- Moves air through a processor cooler's fins: about 17 l/s against their resistance, day and night.
- Datum: the axis at the rear face of the fan's housing; z runs forward. Air enters in front and leaves behind.
- Rotor: a steel cup 34 across and 20 long, closed end at z 33.6, slightly wider at its rim. It is bonded in from behind.
- Duct: radius 38.2 at z 5, 38.5 at z 30, then flaring to the front at z 38.
- Struts and motor seat reach up to z 7; the motor's board, 32 across, lies at z 9 to 10.2.
- Speed: up to 4,500 rpm, counter-clockwise seen from the front. Shocks of 20 g move the tips by about half a millimetre.
- It must be possible to balance it after bonding.
- 20,000 a year.

Shock sets the tip radius: at 37.3 the blades keep 1.0 from the duct, about twice what the tips move.

Seven blades stand 51.4° apart, and each wraps 42° about the axis. Seen from the front they don't overlap, so a two-part mould in PC V0 forms them without slides. Measured round the axis, they thin from 3.2 at the leading edge to 1.6 at the trailing edge, and they steepen toward the rear. Square to their faces they are about 1.4 thick at the tips, and 2.2 to 1.5 at the hub. The leading edge falls back toward the hub.

Strength isn't critical: the tips run at 75 × 2π × 0.0373 = 17.6 m/s, and 1,200 × 17.6² gives 0.4 MPa of hoop stress.

The hub is 38 across and has a 34.1 seat, which leaves 0.05 a side for epoxy. Behind the cup its skirt runs on for 5.6, down to z 8, and takes the balancing putty. The skirt's room also clears the motor's board.

The model, in CadQuery:

```python
"""Impeller."""

import cadquery as cq
import math

DRAFT = 0.6
GLUE_GAP = 0.05
HUB_R, HUB_T, HUB_FRONT, HUB_REAR, HUB_EDGE_R = 19, 1.4, 35, 8, 3
BLADES, BLADE_R, BLADE_T, BLADE_WRAP, BLADE_CAMBER, BLADE_PHASE = 7, 37.3, (3.2, 1.6), 42, 0.6, 146
BLADE_TIP_Z, BLADE_ROOT_Z, BLADE_REAR_Z = 35, 31.5, 14
MARK_R, MARK_DEPTH, MARK_AT, GATE_D = 2, 0.2, (11, -2.5), 1.8
CUP_D = 34
CUP_EDGE = 1.5


def turned(*profile):
    """A solid of revolution about z, through points (r, z)."""
    return cq.Workplane("XZ").polyline(profile).close().revolve(360, (0, 0, 0), (0, 1, 0))


def lean(depth):
    """What a drafted wall gives way over that depth."""
    return depth * math.tan(math.radians(DRAFT))


def blade_stations():
    """Plane and thickness from a blade's leading to its trailing edge; it steepens as it runs back."""
    for s in (0, 0.25, 0.5, 0.75, 1):
        plane = cq.Plane.XY(origin=(0, 0, BLADE_TIP_Z + s * (BLADE_REAR_Z - BLADE_TIP_Z)))
        yield plane.rotated((0, 0, -BLADE_WRAP * s * (1 + BLADE_CAMBER * (1 - s)))), BLADE_T[0] + s * (BLADE_T[1] - BLADE_T[0])


def blade_room(reach):
    """What the blades sweep, out to that radius: the leading edge falls back toward the hub."""
    rise = (BLADE_TIP_Z - BLADE_ROOT_Z) / (BLADE_R + 1 - HUB_R)
    return turned((0, 0), (reach, 0), (reach, BLADE_ROOT_Z + rise * (reach - HUB_R)), (0, BLADE_ROOT_Z - rise * HUB_R))


def blade_shadow():
    """The wedge behind a blade, which the mould's rear half forms."""
    inner, outer = HUB_R - 1, BLADE_R + 5
    sections = []
    for plane, _ in blade_stations():
        z = plane.origin.z
        land = BLADE_T[0] / 2 + 0.1 + lean(BLADE_TIP_Z - z)
        points = [plane.toWorldCoords((r, 0)) for r in (inner, outer)]
        points += [cq.Vector(r, land, z) for r in (outer, inner)]
        sections.append(cq.Wire.makePolygon(points, close=True))
    return cq.Workplane(obj=cq.Solid.makeLoft(sections)).intersect(blade_room(outer + 1))


def blade():
    """One blade, rooted in the hub's wall."""
    inner, outer = HUB_R - 1.2, BLADE_R + 1.8
    sections = []
    for plane, thickness in blade_stations():
        t = thickness / 2
        corners = [(inner, -t), (outer, -t), (outer, t), (inner, t)]
        sections.append(cq.Wire.makePolygon([plane.toWorldCoords(p) for p in corners], close=True))
    return cq.Workplane(obj=cq.Solid.makeLoft(sections)).intersect(blade_room(BLADE_R))


def around(part):
    """That part at every blade's place."""
    shape = part.val()
    return cq.Workplane("XY").polarArray(0, BLADE_PHASE, 360, BLADES).eachpoint(lambda place: shape.moved(place))


def hub_room():
    """The seat of the rotor's drawn cup, with the cup's own slight taper. The skirt behind the cup takes the balancing putty."""
    seat, top = CUP_D / 2 + GLUE_GAP, HUB_FRONT - HUB_T
    return turned((0, HUB_REAR), (seat + lean(top - CUP_EDGE - HUB_REAR), HUB_REAR), (seat, top - CUP_EDGE), (seat - CUP_EDGE, top), (0, top))


# The hub is drafted forward before the blades and rearward behind them
front_hub = turned(
    (0, BLADE_REAR_Z),
    (HUB_R + 2 * lean(HUB_FRONT - BLADE_REAR_Z), BLADE_REAR_Z),
    (HUB_R, HUB_FRONT),
    (0, HUB_FRONT),
).faces(">Z").edges().fillet(HUB_EDGE_R)
rear_hub = turned(
    (0, HUB_REAR),
    (HUB_R - 2 * lean(HUB_FRONT - HUB_REAR), HUB_REAR),
    (HUB_R - 2 * lean(HUB_EDGE_R), HUB_FRONT - HUB_EDGE_R),
    (0, HUB_FRONT - HUB_EDGE_R),
)
marks = (
    cq.Workplane("XY", origin=(0, 0, HUB_FRONT))
    .circle(MARK_R)
    .circle(GATE_D / 2)
    .moveTo(*MARK_AT)
    .circle(MARK_R)
    .extrude(-MARK_DEPTH)
)

impeller = (
    front_hub.cut(around(blade_shadow()))
    .union(rear_hub)
    .union(around(blade()))
    .cut(hub_room())
    .cut(marks)
)

result = impeller
```
